The outboard end of a drone's tubular arm is open, and three electric leads enter there. It needs a closure. 20,000 a year.

- The tube's end holds a metal liner with a 52 mm bore and a flat end face, 59 mm across. Datum: the centre of that face.
- Two power leads, 7 mm in diameter, pass at 5 mm to the left of the axis, seen from outside, one 8 mm above it and one 8 mm below. A 4 mm signal lead passes 10 mm to the other side and 13 mm above.
- Keep out spray, fertiliser and jets of wash water, from -10 to 40 °C.
- Hold the leads, so that a tug does not reach their terminals.
- No tools or adhesive at assembly. The part can be threaded onto the leads before their plugs are fitted.

The part has to seal on the bore and on three leads, and also grip those leads. Soft silicone does both by stretch, and stands the chemicals and the cold. It is compression moulded in one piece, with pins for the holes.

A 59 mm flange, 2 mm thick, stops on the liner's face. Behind it a skirt 10 mm long and 53.2 mm across is squeezed into the 52 mm bore; its end is chamfered so that it starts easily. The skirt is hollow, with a 3 mm wall, so it can give way as it goes in.

The cold sets the skirt's size. From 20 to -10 °C silicone shrinks by about 0.00025 per degree more than the metal: 52 x 0.00025 x 30 = 0.4 mm, which is the whole squeeze of a 52.4 mm skirt, and the moulding's scatter can take another 0.4 mm. At 53.2 mm across, 1.2 - 0.4 - 0.4 = 0.4 mm of squeeze is left at worst, and the chamfered end, 51.6 mm across, still starts in the bore.

Each lead runs through a collar that reaches 18 mm into the tube. The holes are 85% of the lead's diameter, 5.95 mm and 3.4 mm, so the rubber stays stretched round the jacket along 20 mm. A bare hole in the 3 mm floor would seal, but hold little against a pull. The collars taper by 1° to leave the mould.

A tug into the tube draws the flange against the liner, but a tug outward is held only by the bung's friction in the bore. Silicone of 2 MPa, squeezed by 1.2 mm, presses there with about 52 N in all, so at a friction of 0.5 the bung slips out at about 26 N, and at about 9 N when cold and scatter leave only 0.4 mm of squeeze. A hand pulls harder. The leads must therefore also be tied to the motor's mount, which is clamped round the tube's end, with a 4.8 mm cable tie drawn tight by hand. The mount's designer is asked for a 6.6 mm hole with rounded rims for the tie, through the wing under the motor that is on the right, seen from outside, 6 mm in from the wing's front and outer edges. The leads' designer is asked to bring all three leads together under that hole on their way to the bung.

The part in OpenSCAD (millimetres):

```openscad
// Mouth bung. z = 0 lies on the liner's end face, and z points into the tube; x points down, and y to the left, seen from outside.

$fn = 96;
eps = 0.01;

TUBE_D = 60;
LINER_BORE = 52;
BUNG_L = 10;  // shuts the tube's mouth; its collars are moulded to 85% of their leads, and take a pull on them
BUNG_WALL = 3;
GRIP_L = 18;
GRIP = 0.85;
LEAD_D = 7;
SIGNAL_D = 4;
BUNG_HOLES = [  // to the left, seen from outside, and up; lead
    [5, 8, LEAD_D],       // plus
    [5, -8, LEAD_D],      // minus
    [-10, 13, SIGNAL_D],  // signal
];

LINER_LIP_D = TUBE_D - 1;
BUNG_GRIPS = [for (h = BUNG_HOLES) [-h[1], h[0], GRIP * h[2]]];  // x, y, bore

outer = LINER_BORE / 2 + 0.6;  // the skirt is 1.2 wider than the bore, of which cold and scatter can take 0.8
back = BUNG_WALL - 2;

// A boss, d across at z = 0, that narrows toward its top.
module drafted(d, h, draft = 1.5) {
    cylinder(h = h, r1 = d / 2, r2 = d / 2 - h * tan(draft));
}

module skirt() {
    rotate_extrude()
        polygon([
            [0, -2],
            [LINER_LIP_D / 2, -2],
            [LINER_LIP_D / 2, 0],
            [outer, 0],
            [outer, BUNG_L - 1],
            [outer - 0.8, BUNG_L],
            [outer - BUNG_WALL + 0.3, BUNG_L],
            [outer - BUNG_WALL, back],
            [0, back],
        ]);
}

difference() {
    union() {
        skirt();
        for (g = BUNG_GRIPS)
            translate([g[0], g[1], 0])
                drafted(g[2] + 2 * BUNG_WALL + 0.4, GRIP_L, 1);
    }
    for (g = BUNG_GRIPS)
        translate([g[0], g[1], -2 - eps])
            cylinder(h = GRIP_L + 2 + 2 * eps, d = g[2]);
}
```
